An android's whole arm hangs on this shaft, which swings it forward and up. Positions run outward along the axis from the body's middle.

- Gear wheel with a 16 mm square bore: 45 to 52. A 2 mm washer follows.
- Bearings 20 x 32 x 7: 54 to 61 and 90 to 97, with a spacer between their inner rings.
- The arm's yoke: its face lies at 150 and takes four M4 screws at ±7.8 by ±7.8.
- A plastic guard, which lies over the shaft and turns with it: its hole is 32.6 wide from the yoke in to 141.9, then narrows at 45 degrees to 24.6 at 137.9.

Four flat servo leads, each with a plug 8 x 3.4 in section, are threaded through the middle from end to end. Inboard of 38 the space belongs to other leads.

The wheel delivers 22 N m at stall, and the outstretched arm bends the shaft by about 6 N m at the outer bearing. The swing is -20 to 120 degrees, indoors. We build 120 a year.

The leads come first: the plug's diagonal is about 8.7, so I drill 11 right through. That leaves a thin wall where the shaft is smallest, and I choose C45 steel, turned against a centre and blackened.

From a 24 mm shoulder at 97 the shaft steps down to 20 for both bearings, then to an M15 x 1 thread at the inner end. One nut pulls wheel, washer, inner rings and spacer against the shoulder. At 20 N m it pulls with about 6.7 kN, or some 120 MPa in the 54 mm² left under the thread.

The wheel sits on four milled flats, 15.92 across, so stall torque doesn't rely on the nut's friction. At the outer end a 32 mm collar, 11 thick, gives the yoke a face and holds four blind M4 threads. They end short of the collar's back, which is bevelled by 3.

The leads rub on the bore's inner mouth at every swing, and a sharp edge there would cut into their insulation. So I round it by 1; the end face is 1.6 wide there, and keeps 0.6.

The model, in CadQuery:

```python
"""Pitch shaft. z = 0 is its inner end, 38.5 out from the body's middle, and +z points outward."""

import cadquery as cq

SHOULDER_X = 162
PITCH = {4: 0.7}
LEAD_IN = 0.4


def profile(steps, ends=LEAD_IN, bevel=0):
    """(radius, z) along a shaft from z = 0. steps: (diameter, z where it ends), growing; every outer edge has a lead-in, and the last step may begin with a larger bevel."""
    points = []
    for (d, z), start, edge in zip(steps, [0, *(z for _, z in steps)], [*(ends for _ in steps[1:]), bevel or ends]):
        points += [(d / 2 - edge, start), (d / 2, start + edge), (d / 2, z)]
    r, z = points.pop()
    return [*points, (r, z - ends), (r - ends, z)]


SHOULDER_SQUARE = 16
GEAR_WIDTH = 7
SQUARE_PLAY = 0.08
HOUSING_END = 97
PITCH_WHEEL_X, SHAFT_X = 45, 38.5
YOKE_HALF = 12
YOKE_BOLTS = [(7.8, 7.8), (7.8, -7.8), (-7.8, 7.8), (-7.8, -7.8)]
PITCH_BORE, RUN_OUT, SPARE_THREAD = 11, 1.5, 1  # a servo plug passes the bore; the thread runs on under the wheel
PITCH_SHAFT = [(d, x - SHAFT_X) for d, x in ((15, PITCH_WHEEL_X + SPARE_THREAD + RUN_OUT), (20, HOUSING_END), (24, SHOULDER_X - 23), (32, SHOULDER_X - YOKE_HALF))]
PITCH_BEVEL = 3  # behind the shaft's collar, where the guard's wall passes over it
PITCH_MOUTH_R = 1  # rounds the bore's inner mouth, where the leads rub as the shaft swings
PITCH_SQUARE = PITCH_SHAFT[0][1] + GEAR_WIDTH - SPARE_THREAD - RUN_OUT + 0.3


def make_pitch_shaft():
    length = PITCH_SHAFT[-1][1]
    shaft = (
        cq.Workplane("XZ")
        .polyline([(PITCH_BORE / 2, 0), *profile(PITCH_SHAFT, bevel=PITCH_BEVEL), (PITCH_BORE / 2, length)])
        .close()
        .revolve(360, (0, 0), (0, 1))
        .faces("<Z")
        .edges(cq.selectors.RadiusNthSelector(0))
        .fillet(PITCH_MOUTH_R)
    )

    # four flats for a wheel
    across = SHOULDER_SQUARE - SQUARE_PLAY
    flats = cq.Workplane("XY").rect(60, 60).rect(across, across).extrude(PITCH_SQUARE)
    shaft = shaft.cut(flats)

    # A blind thread ends in three pitches of tap drill.
    d, depth = 4, 7.2
    return (
        shaft.faces(">Z")
        .workplane(origin=(0, 0, length))
        .pushPoints(YOKE_BOLTS)
        .cboreHole(d - PITCH[d], d, depth, depth + 3 * PITCH[d])
    )


result = make_pitch_shaft()
```
